- Ends the upward travel of a microscope stand's focusing slide, at the top of its column.
- Datum: middle of the front edge of the column's top face, x to the rear.
- Top face: 66 mm wide, 46 mm deep, rear corners of 20 mm radius, open in the middle for the slide.
- Tapped holes in it: M4 at (16, ±25) and M3 at (26, ±24). The M3 pair holds a cap that stands over this part.
- The cap's 2 mm wall rests on the outer edge of the top face.
- The slide's end, 42 mm wide and reaching from x = -1 to 10.7, strikes from below.
- Guide wires bonded in the column end 0.5 mm below the top face, about 24 mm to each side, and must not creep out.
- Load: a hand's 3 N m on a pinion of 3.75 mm pitch radius, 800 N upward.
- Must come off so that the slide can be taken out. 3,000 a year.

With 800 N from below, the moulded cap can't be the stop, so a separate steel plate lies under it. It is flat, and laser cutting from 3 mm galvanised sheet makes it in one step.

Its outline follows the column's top, 2.3 mm further in, so that the cap's 2 mm wall fits round it. The front edge still overlaps the slide by 10.7 - 2.3 = 8.4 mm and covers the ends of the guide wires.

Two M4 screws of its own hold it, through 4.5 mm holes, so the stop stays in place when the cap is off. The slide pushes about 6.5 mm from the front and the plate levers on its rear edge at 43.7 mm. The screws therefore share 800 x 37.2 / 27.7 = 1,070 N, about 540 N each, or some 60 MPa in an M4 thread. Two 3.4 mm holes let the cap's screws through to the column. How far the plate bends at full load is to be tested.

The model, in CadQuery:

```python
"""Stop plate."""

from math import radians, tan
import cadquery as cq

SIDES = (1, -1)
CLEAR = {3: 3.4, 4: 4.5, 5: 5.5}
draft = 1
column_w = 66
column_deep = 46
column_r = 20
column_chamfer = 1.5
cap_screws = [(26, s * 24) for s in SIDES]
stop_plate_screws = [(16, s * 25) for s in SIDES]
cap_wall = 2
stop_plate_t = 3

inset = cap_wall + 0.3
front, rear = column_w / 2, column_w / 2 - column_deep * tan(radians(draft))
half = [(0, front - column_chamfer), (column_chamfer, front), (column_deep, rear)]
outline = [(x, -y) for x, y in half] + half[::-1]

part = (
    cq.Workplane("XY")
    .polyline(outline)
    .close()
    .offset2D(-inset, "intersection")
    .extrude(stop_plate_t)
    .edges("|Z and >X")
    .fillet(column_r - inset)
)
for size, places in ((3, cap_screws), (4, stop_plate_screws)):
    part = (
        part.faces(">Z")
        .workplane(origin=(0, 0, 0))
        .pushPoints(places)
        .hole(CLEAR[size])
    )

result = part
```
